Bed of the table slide in a small CNC mill, 300 a year. Datum: middle of the underside at the motor end; x across, y up, z along. Length between end plates: 244 mm.
- Two 12 mm miniature rails, 242 long, at x ±59.5, undersides at y 52, M3 screws at 25 pitch. They must lie parallel.
- A steel deck below: M5 screws from underneath at x ±59.5, z 22, 122 and 222; 4 mm pins at x 0, z 30 and 214.
- End plates: M4 at x ±40.5, y 8 and 27.5; 4 mm pins at x ±32.5, y 5. They pass up to 590 N of screw thrust.
- Between the rails a nut block 46 wide travels, down to y 26.
- Home switch on the minus x side: two M3 at y 42, z 13.5 and 22.5.
- A sister bed, 396 long, has the same rails and end fixings, but its nut block reaches down to y 22. Same number a year.

Two beds with the same cross-section needs, 192 m a year together, justify one extrusion die. The profile is hollow 6063-T6, 148 mm wide, with 3 mm side walls, a 4 mm floor and 5 mm rail ledges. The open trough between the rails takes either nut block.

Extruded faces are not accurate enough for rails, so underside, ledges and lips carry 0.6 mm of stock and are milled. One rail lies against its lip, pressed by six eccentric screws. The other has 0.5 mm of room, so that it can be set parallel.

The deck screws need nuts inside closed chambers. M5 clinch nuts go in through 10.5 mm holes in the ledges, placed midway between rail screws and later covered by the rail. One deck pin has a round hole and the other a lengthwise slot, so their pitch need not match exactly. Solid corners in the profile take the end threads.

The part in build123d (millimetres):

```python
"""Y beam."""

import math
from build123d import *

PITCH = {3: 0.5, 4: 0.7, 5: 0.8, 6: 1.0, 10: 1.5}  # ISO metric coarse
DOWEL_TIGHT = 3.98
DOWEL_FREE = 4.03
DOWEL_IN = 6
DOWEL_SLOT = 5.5
CLINCH = {3: (4.2, 6.3, 1.5), 4: (5.4, 7.9, 2), 5: (6.4, 8.7, 2)}  # self-clinching nuts: hole, body, height
BEAM_HALF, BEAM_WALL, BEAM_FLOOR, LEDGE, LEDGE_T = 74, 3, 4, 52, 5
TROUGH, SHOULDER, SHOULDER_X, LIP = 34, 32, 48.5, 2.5  # the lip is low enough to pass under the blocks
BEAM_PORTS = [(x, y) for x in (-40.5, 40.5) for y in (8, 27.5)]
BEAM_PINS, PIN_STEP = [(-32.5, 5), (32.5, 5)], (28, 9)  # they hold the screw's bearing plates in line with the rails
SEAT_STOCK, LIP_RELIEF, NUT_ACCESS = 0.6, 0.5, 10.5  # extruded on the faces that are milled; the second rail's room to align itself
CLAMP_D, CLAMP_PITCH = 5.5, 40
RAIL_X = 59.5
RAIL_W = 12
RAIL_PITCH = 25
BUFFER_L = 10
Y_TRAVEL = 120
Y_SADDLE_L = 104
Y_BEAM_L = Y_SADDLE_L + Y_TRAVEL + 2 * BUFFER_L
Y_RAIL_L = 242
SENSOR_Y = 42
SENSOR_SCREWS = 9
SENSOR_END = 18
UP, DOWN, LEFT, RIGHT, FORE, AFT = (0, 0, 1), (0, 0, -1), (-1, 0, 0), (1, 0, 0), (0, -1, 0), (0, 1, 0)
UNDER = (Align.CENTER, Align.CENTER, Align.MAX)
CUT = Mode.SUBTRACT
SIDES = (-1, 1)


def grid(dx, dy, at=(0, 0)):
    """The corners of a rectangle, or the ends of a line."""
    return sorted({(at[0] + i * dx / 2, at[1] + j * dy / 2) for i in SIDES for j in SIDES})


def on_x(x, points):
    return [(x, y, z) for y, z in points]


def on_y(y, points):
    return [(x, y, z) for x, z in points]


def on_z(z, points):
    return [(x, y, z) for x, y in points]


def facing(point, out):
    """A place on a face, with z pointing out of it."""
    turn = {UP: (0, 0, 0), DOWN: (180, 0, 0), FORE: (90, 0, 0), AFT: (-90, 0, 0), RIGHT: (0, 90, 0), LEFT: (0, -90, 0)}
    return Location(point, turn[out])


def block(xs, ys, zs, mode=Mode.ADD):
    with Locations((sum(xs) / 2, sum(ys) / 2, sum(zs) / 2)):
        Box(abs(xs[1] - xs[0]), abs(ys[1] - ys[0]), abs(zs[1] - zs[0]), mode=mode)


def span(width, middle=0):
    return middle - width / 2, middle + width / 2


def drill(points, out, d, depth):
    with Locations(*[facing(p, out) for p in points]):
        Cylinder(d / 2, depth, align=UNDER, mode=CUT)


def tap(points, out, size, depth):
    """Blind tapped holes; the core hole runs two pitches further."""
    drill(points, out, size - PITCH[size], depth + 2 * PITCH[size])
    drill(points, out, size, depth)


def slots(plane, length, width, angle, middles):
    with BuildSketch(plane) as outline:
        with Locations(*middles):
            SlotOverall(length, width, rotation=angle)
    return outline.sketch


def rail_holes(length, middle):
    count = int((length - 10) // RAIL_PITCH) + 1
    return [middle + RAIL_PITCH * (k - (count - 1) / 2) for k in range(count)]


def beam_screws(length):
    """They come from under the deck into clinch nuts, which are pressed in through holes between the rail's screws."""
    reach = RAIL_PITCH * int((length / 2 - 15) // RAIL_PITCH)
    return [(s * RAIL_X, length / 2 + z) for s in SIDES for z in (-reach, 0, reach)]


def beam_dowels(length):
    return grid(0, length - 60, (0, length / 2))


def rail_clamps(length):
    count = round(length / CLAMP_PITCH)
    return [(RAIL_X + (RAIL_W + CLAMP_D) / 2, length / 2 + CLAMP_PITCH * (k - (count - 1) / 2)) for k in range(count)]


def beam_section():
    """As extruded, with stock on the underside, the ledges and the lips."""
    lip, ledge, (step_x, step_y) = RAIL_X - RAIL_W / 2 + SEAT_STOCK, LEDGE + SEAT_STOCK, PIN_STEP
    with BuildSketch() as chamber:
        Polygon((TROUGH + BEAM_WALL, BEAM_FLOOR), (BEAM_HALF - BEAM_WALL, BEAM_FLOOR), (BEAM_HALF - BEAM_WALL, LEDGE - LEDGE_T),
                (SHOULDER_X + BEAM_WALL, LEDGE - LEDGE_T), (SHOULDER_X + BEAM_WALL, SHOULDER - BEAM_WALL), (TROUGH + BEAM_WALL, SHOULDER - BEAM_WALL), align=None)
        with Locations(*BEAM_PORTS[2:]):
            Rectangle(8, 8.5, mode=CUT)
        fillet(chamber.vertices(), 1.5)
    trough = [(SHOULDER_X, SHOULDER), (TROUGH, SHOULDER), (TROUGH, step_y), PIN_STEP, (step_x, BEAM_FLOOR)]
    with BuildSketch() as section:
        Polygon((0, -SEAT_STOCK), (BEAM_HALF, -SEAT_STOCK), (BEAM_HALF, ledge), (lip, ledge), (lip, LEDGE + LIP), (SHOULDER_X, LEDGE + LIP), *trough, (0, BEAM_FLOOR), align=None)
        fillet([section.vertices().sort_by_distance(p)[0] for p in trough], 2)
        add(chamber.sketch, mode=CUT)
        mirror(about=Plane.YZ)
    return section.sketch


def seat_corners(rail_x):
    """The first rail lies against its lip; the second is set parallel to it by the saddle."""
    return [(rail_x - RAIL_W / 2, LEDGE, 0), (RAIL_W / 2 + LIP_RELIEF - rail_x, LEDGE, 0)]


def rail_seats(rail_x, length):
    for x, y, _ in seat_corners(rail_x):
        block((x, math.copysign(BEAM_HALF, x)), (y, y + LIP), (0, length), CUT)


length = Y_BEAM_L
rail = Y_RAIL_L

section, (pin, second_pin) = beam_section(), beam_dowels(length)
with BuildPart() as bed:
    extrude(section, length, dir=UP)
    block(span(2 * BEAM_HALF), (-SEAT_STOCK, 0), (0, length), CUT)
    rail_seats(RAIL_X, length)
    drill([(s * RAIL_X, LEDGE, z) for s in SIDES for z in rail_holes(rail, length / 2)], AFT, 3, LEDGE_T + 1)
    drill(on_y(LEDGE, rail_clamps(length)), AFT, 3, LEDGE_T + 2)
    drill(on_y(LEDGE, beam_screws(length)), AFT, NUT_ACCESS, LEDGE_T + 1)
    drill(on_y(0, beam_screws(length)), FORE, CLINCH[5][0], BEAM_FLOOR)
    drill(on_y(0, [pin]), FORE, DOWEL_FREE, BEAM_FLOOR)
    extrude(slots(Plane.XZ, DOWEL_SLOT, DOWEL_FREE, 90, [second_pin]), -BEAM_FLOOR, mode=CUT)
    drill(on_x(-BEAM_HALF, grid(0, SENSOR_SCREWS, (SENSOR_Y, SENSOR_END))), LEFT, 3, BEAM_WALL)
    for z, out in ((0, DOWN), (length, UP)):
        tap(on_z(z, BEAM_PORTS), out, 4, 12)
        drill(on_z(z, BEAM_PINS), out, DOWEL_TIGHT, DOWEL_IN + 2)

result = bed.part
```
